Each end of a servo motor's steel stack needs a part that keeps the coils off the iron and in place while they are wound, so 5,000 a year. The stack has a 76 mm bore and 12 teeth, 10 mm wide, between slots that reach out to a radius of 53 mm and open to the bore through 3 mm mouths. Paper liners in the slots stand 2.5 mm out of the stack. Each tooth takes 46 turns of 1.06 mm wire, lying between radii of 41 and 51 mm; the winding is varnished and runs at about 125 °C. A rotor of 74.6 mm turns inside, and the narrowest housing outside, the front shield's spigot, is 112 mm across inside its mouth, which the part enters.

Wire must neither touch the iron nor slip off the tooth, so the part is a flat ring with two fences. The ring is 2.5 mm thick, flush with the ends of the liners, which puts 2.5 mm between copper and iron there.

It carries the same 12 slots as the stack. They are symmetrical, so one mould serves both ends. The fences rise 7 mm more at the inner and outer edges and leave about 13 mm between them for the coil. They taper from 1.6 to 1.4 mm to leave the mould. Their height follows from the coil: 46 turns, 8 to a layer, make six layers, nearly 7 mm high, and with fences of only 3 mm the upper half could slide over the inner one into the rotor's way. At 110 mm across they still clear the spigot, which is 111.3 mm wide at that depth. Outside the slots a closed rim holds the 12 teeth together.

The inner edge is 77 mm across, 0.5 mm behind the stack's bore, so it stays away from the rotor. Glass-filled PBT of a V0 grade is stiff enough for winding and stands the heat.

CAD program (build123d, mm):

```python
"""Stator insulator. Lies on the end of the stack, with the slot liners standing through it; two fences hold the end turns."""

import math
from build123d import *

SLOTS, STATOR_BORE, SLOT_R, TOOTH_W, SLOT_MOUTH, TIP_T = 12, 76, 53, 10, 3, 1.5
INSULATOR_T = 2.5
FENCE_H = 7  # as high as the coil's six layers of wire


def outline(points, plane=Plane.XY):
    """A closed outline through (x, y) or (x, y, corner)."""
    with BuildSketch(plane) as sketch:
        turn = sum(a[0] * b[1] - a[1] * b[0] for a, b in zip(points, points[1:] + points[:1]))
        Polygon(*[p[:2] for p in (points if turn > 0 else points[::-1])], align=None)
        for x, y, corner in (p for p in points if len(p) > 2):
            vertex = sketch.vertices().sort_by_distance((x, y))[0]
            fillet(vertex, corner) if corner > 0 else chamfer(vertex, -corner)
    return sketch.sketch


def section(points):
    """Half the section of a turned shape, from (diameter, z, corner)."""
    return outline([(d / 2, *rest) for d, *rest in points], Plane.XZ)


def slot_points(inset=0.0, start=STATOR_BORE / 2 - 1):
    """One slot, about the x axis, made smaller by inset."""
    half = math.radians(180 / SLOTS)
    flank = lambda x: x * math.tan(half) - (TOOTH_W / 2 + inset) / math.cos(half)
    neck, root, floor = STATOR_BORE / 2 + TIP_T + inset, STATOR_BORE / 2 + TIP_T + 1.2 + inset, SLOT_R - inset
    side = [(start, SLOT_MOUTH / 2, 0.3), (neck, SLOT_MOUTH / 2, 0.3), (root, flank(root), 0.5), (floor, flank(floor), 1.5 - inset)]
    return [(x, -y, r) for x, y, r in side] + side[::-1]


def slots(inset=0.0):
    with BuildSketch() as sketch:
        with PolarLocations(0, SLOTS):
            add(outline(slot_points(inset)))
    return sketch.sketch


INSULATOR_IN, INSULATOR_OUT = STATOR_BORE + 1, 110

high = INSULATOR_T + FENCE_H
with BuildPart() as insulator:
    revolve(section([(INSULATOR_IN, 0), (INSULATOR_OUT, 0), (INSULATOR_OUT - 0.2, high), (INSULATOR_OUT - 3, high), (INSULATOR_OUT - 3.2, INSULATOR_T),
                     (INSULATOR_IN + 3.2, INSULATOR_T), (INSULATOR_IN + 3, high), (INSULATOR_IN + 0.2, high)]), Axis.Z)
    extrude(slots(), high, mode=Mode.SUBTRACT)

result = insulator.part
```
